- Gives a pool robot 3 to 3.5 N of extra weight in water, as low as possible.
- Datum: plate centre on the hull floor; x across, y rearward.
- It lies between the hull floor and the four feet of a sealed motor box. The gap is 3 mm and sets the height of the motor shafts.
- Box screws: 4.2 mm, at (±85, ±30) mm.
- Locating pegs: 8 mm, at (±60, -23.2) mm. They must pass freely, since they align the box.
- Free floor: 110 mm to each side, 50 mm forward, 60 mm rearward.
- Constantly wet with chlorinated or salt water.
- 20,000 a year.

The gap fixes the thickness at 3 mm, and the plate also acts as the spacer under the motor box. It must therefore be flat sheet that does not creep under the screws. Stainless steel 316 is dense and resists chlorides better than 304.

A plate of 196 × 84 mm weighs about 390 g and displaces 49 g of water. That leaves 3.35 N in water.

Four 5 mm holes pass the box screws, which clamp the plate without fixings of its own. Two 8.6 mm holes clear the pegs by 0.3 mm all round, so the pegs alone locate the box.

The outline, with 6 mm corners, and all the holes are blanked in one stroke. Passivation then cleans the cut edges.

The model, in FreeCAD:

```python
"""Ballast. ."""

import math
import FreeCAD as App
import Part
from FreeCAD import Vector

SIDES = (1, -1)
AXLE_Y, AXLE_Z = 105, 86
MODULE = 1.5
RING_TEETH = 92
PINION_TEETH = 20
PINION_ANGLE = -30
BOX_Y = -35
BOX_FEET = [(s * 85, BOX_Y + k * 30) for s in SIDES for k in SIDES]
BOX_PEG_X = 60
BOX_PEG_D = 8
BALLAST = (196, 84, 3)
FRONT_AXLE = (-AXLE_Y, AXLE_Z)


def polar(r, angle, centre=(0, 0)):
    return centre[0] + r * math.cos(math.radians(angle)), centre[1] + r * math.sin(math.radians(angle))


PINION_AT = polar(MODULE * (RING_TEETH - PINION_TEETH) / 2, PINION_ANGLE, FRONT_AXLE)
BOX_PEGS = [(s * BOX_PEG_X, PINION_AT[0]) for s in SIDES]

plate = Part.makeBox(*BALLAST, Vector(-BALLAST[0] / 2, -BALLAST[1] / 2, 0))
corners = [e for e in plate.Edges if abs(e.CenterOfMass.z - BALLAST[2] / 2) < 1e-6]
plate = plate.makeFillet(6, corners)

holes = [Part.makeCylinder(2.5, BALLAST[2] + 2, Vector(x, y - BOX_Y, -1)) for x, y in BOX_FEET]
holes += [Part.makeCylinder(BOX_PEG_D / 2 + 0.3, BALLAST[2] + 2, Vector(x, y - BOX_Y, -1)) for x, y in BOX_PEGS]

result = plate.cut(holes)
Part.show(result)
```
